We need the front and rear members of the top frame of a benchtop plasma cleaner. One design serves both, so 400 a year.

The top frame measures 560 mm wide and 460 mm deep outside. Two side rails, 25.4 mm square, meet this member on the corner diagonals, at 45°, flush on every face. A 25.4 mm square post stands under each end.

Panels lie flush in the openings below and inward of the member. Along this member they are backed by corner tabs with 28 mm legs and by 120 mm ledges, all 1.9 mm behind the outer faces and joined to this member.

The largest load comes through the front panel: a 200 N blow on the emergency stop, 43 mm above the lower edge of an opening 299 mm high. The machine stands indoors, and the frame's outside stays in view.

Little force reaches this rail. Its share of the blow is 200 × 43 / 299 = 29 N. In the middle of the 509 mm between the posts that makes 29 × 509 / 4 = 3.7 N m, or about 3 MPa in a 25.4 mm square tube with a 2 mm wall. S235 tube of the same section as its neighbours is therefore ample, and it welds flush to them.

Both ends are sawn at 45°, so the rail is 560 mm long outside and 509.2 mm inside. With square ends, one tube at each corner would show its open end and need a cap.

Welded together, the four top rails close into one hollow ring. The air in it expands with the heat and would blow through the last weld, so a 4 mm vent is drilled at mid-length. It sits in the short inner face, 12.7 mm below the top, where the top panel hides it. The frame is powder coated after welding.

The part in build123d (millimetres):

```python
"""Top rail."""

from build123d import *

DOWN = (Align.CENTER, Align.CENTER, Align.MAX)
RIGHT = (1, 0, 0)
REAR = (0, 1, 0)
ABOVE = (0, 0, 1)
WIDTH = 560
TUBE, TUBE_R = 25.4, 3
TUBE_WALL, TUBE_VENT = 2, 4
RIVET_HOLE = 7
RIVET_INSET = 3.3


def on(at, way, x_way=None):
    """A place whose z points along way; on upright faces its y points up."""
    way = Vector(way)
    return Plane(at, x_dir=x_way or (Vector(ABOVE).cross(way) if abs(way.Z) < 1 else RIGHT), z_dir=way).location


def drill(places, d, depth):
    """Holes that go down each place's z."""
    with Locations(*places):
        Cylinder(d / 2, depth, align=DOWN, mode=Mode.SUBTRACT)


long = WIDTH
mitred = True
rivets = ()

with BuildPart() as tube:
    with BuildSketch(Plane.YZ):
        RectangleRounded(TUBE, TUBE, TUBE_R)
        RectangleRounded(TUBE - 2 * TUBE_WALL, TUBE - 2 * TUBE_WALL, TUBE_R - TUBE_WALL, mode=Mode.SUBTRACT)
    extrude(amount=long / 2, both=True)
    if mitred:
        with BuildSketch():
            Trapezoid(long, TUBE, 45)
        extrude(amount=TUBE, both=True, mode=Mode.INTERSECT)
    drill([on((0, TUBE / 2, 0), REAR)], TUBE_VENT, TUBE / 2)
    if rivets:
        drill([(x, RIVET_INSET, TUBE / 2) for x in rivets], RIVET_HOLE, TUBE / 2)

result = tube.part
```
